- Closes the middle of a mower's drive wheel and hides the screw that holds the wheel. The owner must be able to take it off with a screwdriver and refit it by hand.
- Datum: outer face of the wheel's web, z outward, mm.
- Trim ring round the cap: bore 47.8 at its inner edge (z 8.5) and 48.2 at its face (z 20.5). The cap should end flush with that face.
- Wheel cover behind the ring: opening 49.6.
- Wheel screw under the cap: 20 across, 5 high.
- Load: only knocks from grass and twigs, and its own fit.
- White, in sun and rain; 60,000 a year.

It should come off without a second fastener, so the cap snaps into the trim ring. ASA keeps its white and is springy enough for the fingers.

The cap is a cup 47.5 mm across with a 2 mm face. Its skirt reaches down to the web, so it cannot be pushed in too far. Three fingers, each about 6 mm wide between two slots, carry barbs that stand out 0.65 mm and catch behind the ring's inner edge. Passing the 47.8 mm bore bends them by 0.5 mm. The slots run up to the underside of the face (z 18.5), so the fingers bend over 10.5 mm, and like the rest of the skirt they are 1.5 mm thick. The strain is 1.5 × 1.5 × 0.5 / 10.5² = 1.0 %, just within the 1.1 % or so for an ASA snap that is opened again and again. With slots 2 mm shorter and 1.75 mm fingers it would be 1.5 × 1.75 × 0.5 / 8.5² = 1.8 %, near the limit for ASA that is fitted once, about 1.9 %, and the fingers might crack after some removals. Repeated removal is still to be tested.

The barbs' lead-in is shallow and their holding side is 45°, so the cap goes on by thumb, at an estimated 7 N, and lets go when levered. Push and hold are only about a third of what the shorter, thicker fingers would give, so the test must also show that twigs do not knock the cap out. A 5 mm notch in the edge takes the screwdriver. The slots run out at the skirt's end, so the mould needs no slides.

The model, in CadQuery:

```python
"""Hub cap. z runs outward from the wheel's inner face; the brief's datum, the web's outer face, lies at z = 33.5."""

import math
import cadquery as cq

RIM_WEB_Z = 30
RIM_WALL = 3.5
COVER_FLOOR_Z = 42
TRIM_TOP_Z = 54
CAP_R = 24
ARMS = (0, 120, 240)
WEB_TOP_Z = RIM_WEB_Z + RIM_WALL
CAP_BARB_Z, CAP_BARB, CAP_FINGER = COVER_FLOOR_Z - 0.55, 0.65, 11  # a finger lies between two slots, each so many degrees from its middle


def tan(degrees):
    return math.tan(math.radians(degrees))


def polar(r, degrees):
    return r * math.cos(math.radians(degrees)), r * math.sin(math.radians(degrees))


def rib(a, b, t, root, tip, draft=0.5):
    """A drafted rib from a to b, t thick at its tip."""
    length, h = math.dist(a, b), abs(tip - root)
    grow = h * tan(draft)
    return (
        cq.Workplane("XY", origin=(0, 0, root))
        .rect(length + 2 * grow, t + 2 * grow)
        .workplane(offset=tip - root)
        .rect(length, t)
        .loft(ruled=True)
        .rotate((0, 0, 0), (0, 0, 1), math.degrees(math.atan2(b[1] - a[1], b[0] - a[0])))
        .translate(((a[0] + b[0]) / 2, (a[1] + b[1]) / 2, 0))
    )


def turned(profile):
    """A solid of revolution about z from (r, z) points."""
    return cq.Workplane("XZ").polyline(profile).close().revolve(360, (0, 0, 0), (0, 1, 0))


def cap_slots():
    """Beside the three fingers, and under the notch; all run up to the face."""
    cut = lambda a, width, top: rib(polar(CAP_R - 4, a), polar(CAP_R + 2, a), width, WEB_TOP_Z - 1, top)
    return [*(cut(a + k * CAP_FINGER, 3, TRIM_TOP_Z - 2) for a in ARMS for k in (1, -1)), cut(60, 5, TRIM_TOP_Z - 2)]


r = CAP_R - 0.25
cap = turned([(0, TRIM_TOP_Z), (r - 1, TRIM_TOP_Z), (r - 0.15, TRIM_TOP_Z - 0.8), (r, CAP_BARB_Z), (r - 0.35, WEB_TOP_Z), (r - 1.35, WEB_TOP_Z), (r - 1.65, TRIM_TOP_Z - 2), (0, TRIM_TOP_Z - 2)])
# Three fingers, 1.5 thick so that they bear repeated removal, snap behind the trim with 7 N, and their 45 degree ramps let go to a screwdriver in the notch
barb = turned([(r - 0.5, CAP_BARB_Z + CAP_BARB + 0.5), (r + CAP_BARB, CAP_BARB_Z), (r + CAP_BARB - 0.05, CAP_BARB_Z - 0.5), (r - 0.8, CAP_BARB_Z - 6)])
for a in ARMS:
    cap = cap.union(rib(polar(r - 3, a), polar(r + 3, a), 8.6, WEB_TOP_Z, TRIM_TOP_Z).intersect(barb))
for slot in cap_slots():
    cap = cap.cut(slot)
cap = cap.cut(rib(polar(r - 1.1, 60), polar(r + 2, 60), 5, TRIM_TOP_Z + 1, TRIM_TOP_Z - 2.5))

result = cap
```
